Lab staff turn this knob on the side of a dosing pump to send liquid to the spout or back to the bottle. Distances run outward from the pump's axis.
- Stem: 6 mm across, ending at 28.5 mm. A flat 1.5 mm from its centre starts at 20 mm; a groove 2 mm wide and 0.2 mm deep lies at 18.5 mm.
- The stem leaves a 12 mm round recess with its floor at 16 mm. Beside it, a pocket of 8.9 mm radius stops a 3 mm wide lug at 45° above and 45° below the rearward direction.
- The knob points forward for the spout, with the lug at its upper stop, and up for the bottle. The flat faces up in the first setting.
- Outside recess and pocket, stay beyond 21 mm.
- Up to 0.3 N·m, in wet gloves.
- It pulls off by hand for cleaning.
- Reagent splashes, 70% ethanol.
- 3,000 yearly.

The knob must show its setting, turn easily in wet gloves and stop exactly at each end. A teardrop does the second, but the first only for the spout: its tail points forward at the spout, or up for the bottle, and reaches 17.5 mm from the stem. The bottle lies below, so its setting needs a mark on the pump, above the tail. With a finger 14 mm out, the full 0.3 N·m takes 300 / 14 = 21 N.

I mould it in PP, which stands reagents and ethanol. The head is hollow, with a 1.4 mm skirt and a face of 1.6 to 2 mm, so most of it has no thick lump to sink. The hub is thicker, 2.3 mm and at the flat 3.8 mm, and the lug ties it to the skirt, where the plastic is about 5.5 mm deep from bore to outside. The face above the hub and the skirt beside the lug may show sinks.

The hub is 10.5 mm across and enters the recess. Its lug, 2.9 mm wide, runs in the pocket and takes 300 N·mm / 6.6 mm = 45 N at a stop. It stands 135° from the tail, which puts the tail forward at one stop and up at the other.

The bore grips the round of the stem by 0.08 mm, and its flat carries the torque. A small bead snaps into the stem's groove, yet lets the knob be pulled off.

The model, in CadQuery:

```python
"""Selector knob, set for the spout. z runs outward from the pump's axis, x to the rear and y up."""

from math import radians, sqrt, tan
import cadquery as cq

DRAFT = 0.6
PLUG_FACE = 16
STEM_D = 6
STEM_FLAT = 1.5
STEM_END = 28.5
FLAT_FROM = 20
BEAD_X = 18.5
SELECTOR_TURN = 90
STOP_W = 3
STOP_R = 7.15
PRESS = 0.08


def spindle(outline):
    """A solid of revolution about z."""
    profile = [(0, outline[0][1]), *outline, (0, outline[-1][1])]
    return cq.Workplane("XZ").polyline(profile).close().revolve(360, (0, 0, 0), (0, 1, 0))


def pin(d, length, draft=DRAFT):
    """A boss or core pin: d at z = 0, and wider toward z = length."""
    return spindle([(d / 2, 0), (d / 2 + abs(length) * tan(radians(draft)), length)])


def stem_socket(mouth):
    """The knob's bore: a bead for the stem's groove, then a grip with the flat."""
    r = (STEM_D - PRESS) / 2
    bore = spindle([(r + 0.4, mouth), (r - 0.1, BEAD_X - 0.2), (r - 0.11, BEAD_X + 0.4), (r + 0.06, BEAD_X + 0.8),
                    (r, STEM_END - 3.2), (r, STEM_END)])
    flat = (
        cq.Workplane("XY", origin=(0, STEM_FLAT + r, FLAT_FROM + 0.5))
        .box(2 * STEM_D, 2 * r, STEM_END, centered=(True, True, False))
    )
    return bore.cut(flat)


def teardrop(inset, z):
    head, tail, length = 7.7 - inset, 3.5 - inset, 14
    lean = (head - tail) / length
    side = sqrt(1 - lean**2)
    return (
        cq.Workplane("XY", origin=(0, 0, z))
        .moveTo(-head * lean, -head * side)
        .threePointArc((head, 0), (-head * lean, head * side))
        .lineTo(-length - tail * lean, tail * side)
        .threePointArc((-length - tail, 0), (-length - tail * lean, -tail * side))
        .close()
    )


back, skirt, face = PLUG_FACE + 1, 23.5, STEM_END + 2
body = teardrop(0, skirt).extrude(face - skirt, taper=2).faces(">Z").edges().fillet(1.2)

# a sunk field round a centre button
field = teardrop(2.2, face).moveTo(0, 0).circle(2.5).extrude(-0.4)
hollow = teardrop(1.4, skirt).extrude(STEM_END - skirt, taper=2)

# stop lug
lug = (
    cq.Workplane("XY", origin=(0, 0, back))
    .transformed(rotate=(0, 0, SELECTOR_TURN / 2))
    .center(STOP_R / 2, 0)
    .rect(STOP_R, STOP_W - 0.08)
    .extrude(STEM_END - back + 0.5, taper=-DRAFT)
)

result = (
    body.cut(field)
    .cut(hollow)
    .union(pin(10.5, STEM_END - back).translate((0, 0, back)))
    .union(lug)
    .cut(stem_socket(back))
)
```
